The electrics of a benchtop machine sit on a tray that enters through an opening in the floor plate. I need the part that closes this opening from below and carries the tray.

All sizes are from the opening's centre, x across and y rearward. The opening is 536 x 262 mm. The floor has M4 threads at x = ±80 and ±240, y = ±142. The tray's underside hangs 12 mm above the floor's underside. It is held by M4 screws, put in from above, at (-138, -13), (-120, 115), (120, 115), (250, -20), (-250, -120) and (5, -120).

Tray and electrics weigh about 5.5 kg. The bench is 20 mm below the floor's underside, and nothing may touch it. Expect dry indoor air. The build rate is 200 a year.

The job is a lid that carries 55 N. A flat sheet is enough if it doesn't sag: 2 mm steel, loaded evenly with this and its own 26 N over the 284 mm between its screw rows, bends about 0.3 mm. It needs no folded edge, which would also eat into the 20 mm above the bench.

Galvanised sheet is laser-cut to 560 x 304 mm, with 6 mm corners, and brushed along its edges. The zinc is the finish, since nobody sees this side. The plate overlaps the opening by 12 mm at the ends and 21 mm along the sides, where the eight M4 screws pass through 4.5 mm holes.

Six 7.1 mm holes take pressed-in standoffs at the tray's screw places. With the tray screwed to them, plate and electrics go in and come out as one unit.

The part in build123d (millimetres):

```python
"""Hatch. Closes the floor from below and carries the electrical tray.
The screw lists count y from the machine's front, and TRAY_Y is the opening's centre there. The plate itself is drawn about that centre, with its underside at z = 0."""

from build123d import *

SIDES = (-1, 1)
CUT = Mode.SUBTRACT
CLEARANCE = {3: 3.4, 4: 4.5, 5: 5.5, 6: 6.6, 8: 9}
STANDOFF_HOLE = {3: 4.2, 4: 7.1}
EDGE_BREAK = 0.2  # brushed off the sheet's cut edges
TRAY_Y = 305
HATCH, HATCH_T = (560, 304), 2
HATCH_SCREWS = [(x, TRAY_Y + s * 142) for x in (-240, -80, 80, 240) for s in SIDES]
TRAY_SCREWS = [(-138, 292), (-120, 420), (120, 420), (250, 285), (-250, 185), (5, 185)]


def shifted(points, dx, dy):
    return [(x + dx, y + dy) for x, y in points]


def pierce(d, points):
    with Locations(*points):
        Circle(d / 2, mode=CUT)


def break_edges(part, axis, openings=False, free=lambda at: True):
    """Breaks the free edges of a piece's two end faces along an axis. Round holes are covered by what they take, and stay as cut."""
    ends = part.faces().filter_by(axis).group_by(axis)
    rims = [face if openings else face.outer_wire() for face in ends[0] + ends[-1]]
    chamfer([edge for rim in rims for edge in rim.edges() if not edge.is_closed and free(edge.center())], EDGE_BREAK)


with BuildPart() as part:
    with BuildSketch():
        RectangleRounded(*HATCH, 6)
        pierce(CLEARANCE[4], shifted(HATCH_SCREWS, 0, -TRAY_Y))
        pierce(STANDOFF_HOLE[4], shifted(TRAY_SCREWS, 0, -TRAY_Y))
    extrude(amount=HATCH_T)
    break_edges(part, Axis.Z, openings=True)

result = part.part
```
